The drive motor hangs on a beam's end by this part, which must slide 5 mm each way along x to tension the belt. Datum: motor axis and beam underside.

The motor's body, 104 mm across, stands above this level. Its 86 mm cap reaches 17 mm below; four M4 threads lie on a 96 mm circle at 45 degrees.

The beam ends at x -58. Its underside has lengthwise slots, 8.2 mm wide, at y -46.7, -16.7, 13.3 and 43.3, for M5 slot nuts. A tensioning block sits on top, held by M4 screws at x -43, y 47.8 and 63.8; it pushes with 124 N midway between them. A cover below hangs on M4 screws at x -80, y -16.7 and -46.7.

The belt pulls 50 mm above, with 124 N, or 500 N in a crash. Twenty a year.

A flat plate under the beam serves motor, beam and tensioner at one level. It is laser cut from 6061-T6, 4.76 mm thick. In a crash the belt bends it with 500 × 50 = 25 Nm. Across the two nearer motor screws only 57 mm of width is left, so it sees at most 25,000 / 217 = 115 MPa.

An 86.4 mm opening passes the motor's cap, with a 112 mm ring round it for the four screws.

The tensioner pushes 56 mm off the motor's axis, which would skew the plate as it slides. Two 8 mm dowels in the slot at y 13.3, 40 mm apart, take that with 124 × 56 / 40 = 174 N each. Their holes are reamed to 7.98 mm for a press fit.

Four M5 screws lock the plate in the outer slots. The cover's holes are tapped in the plate, nearly seven turns of M4. An ear beyond the motor has two more holes.

The model, in CadQuery:

```python
"""Motor plate. Its origin is on the motor's shaft, at the plate's lower face, 4.76 below the beam's underside. It slides with its slot nuts to tension the belt."""

import math
import cadquery as cq

SLOT_PITCH = 30
BEAM_W = 4 * SLOT_PITCH
INNER_SLOT, OUTER_SLOT = SLOT_PITCH / 2, 1.5 * SLOT_PITCH
BELT_PITCH = 3
BELT_BACK = 1.2
PITCH_LINE = 0.381
DRIVE_TEETH, RETURN_TEETH = 32, 16  # tooth counts
DRIVE_R, RETURN_R = (n * BELT_PITCH / math.tau - PITCH_LINE for n in (DRIVE_TEETH, RETURN_TEETH))
ROLLER_Y = INNER_SLOT
ROLLER_D = 25
STRAND_Y = ROLLER_Y - ROLLER_D / 2  # the belt's back, where it touches the roller
RETURN_Y = STRAND_Y - BELT_BACK - RETURN_R
MOTOR_X, MOTOR_Y = 808, RETURN_Y - RETURN_R + DRIVE_R
MOTOR_CAP_D = 86
MOTOR_PCD = 96
MOTOR_PLATE_T, MOTOR_PLATE_X, MOTOR_RING_D, EAR_X, EAR_R = 4.76, (694, 814), 112, 872, 9
MOTOR_PLATE_SCREWS_X = (706, 738)
TRAY_SCREW_X = 728
GUIDE_PIN_HOLE = 7.98
GUIDE_PINS_X = (702, 742)
JACK_X = 765
JACK_Y = 57.5
JACK_SCREW_PITCH = 16
JACK_EAR = (20, 30)
CLEARANCE = {3: 3.4, 4: 4.5, 5: 5.5, 6: 6.6}
SIDES = (-1, 1)


def polar(radius, angle):
    return radius * math.cos(math.radians(angle)), radius * math.sin(math.radians(angle))


MOTOR_PLATE_SCREWS = [(x, s * OUTER_SLOT) for x in MOTOR_PLATE_SCREWS_X for s in SIDES]
TRAY_SCREWS = [(TRAY_SCREW_X, -y) for y in (INNER_SLOT, OUTER_SLOT)]
GUIDE_PINS = [(x, INNER_SLOT) for x in GUIDE_PINS_X]
JACK_SCREWS = [(JACK_X, JACK_Y + s * JACK_SCREW_PITCH / 2) for s in SIDES]
MOTOR_SCREWS = [polar(MOTOR_PCD / 2, a) for a in (45, 135, 225, 315)]


def from_motor(spots):
    return [(x - MOTOR_X, y - MOTOR_Y) for x, y in spots]


def rounded_plate(width, height, radius, center):
    return (
        cq.Workplane("XY")
        .box(width, height, MOTOR_PLATE_T, centered=(True, True, False))
        .edges("|Z")
        .fillet(radius)
        .translate((*center, 0))
    )


x0, x1 = (x - MOTOR_X for x in MOTOR_PLATE_X)
ear = EAR_X - MOTOR_X
plate = (
    rounded_plate(x1 - x0, BEAM_W, 2, ((x0 + x1) / 2, -MOTOR_Y))
    .union(cq.Workplane("XY").circle(MOTOR_RING_D / 2).extrude(MOTOR_PLATE_T))
    .union(rounded_plate(ear + 2 * EAR_R, 4 * EAR_R, EAR_R, (ear / 2, 0)))
    .union(rounded_plate(*JACK_EAR, 3, from_motor([(JACK_X, JACK_Y)])[0]))
)

result = (
    plate.faces(">Z")
    .workplane(origin=(0, 0, 0))
    .hole(MOTOR_CAP_D + 0.4)
    .pushPoints(from_motor(MOTOR_PLATE_SCREWS) + [(ear, s * EAR_R) for s in SIDES])
    .hole(CLEARANCE[5])
    .pushPoints(MOTOR_SCREWS + from_motor(JACK_SCREWS))
    .hole(CLEARANCE[4])
    .pushPoints(from_motor(TRAY_SCREWS))
    .hole(4)
    .pushPoints(from_motor(GUIDE_PINS))
    .hole(GUIDE_PIN_HOLE)
)
```
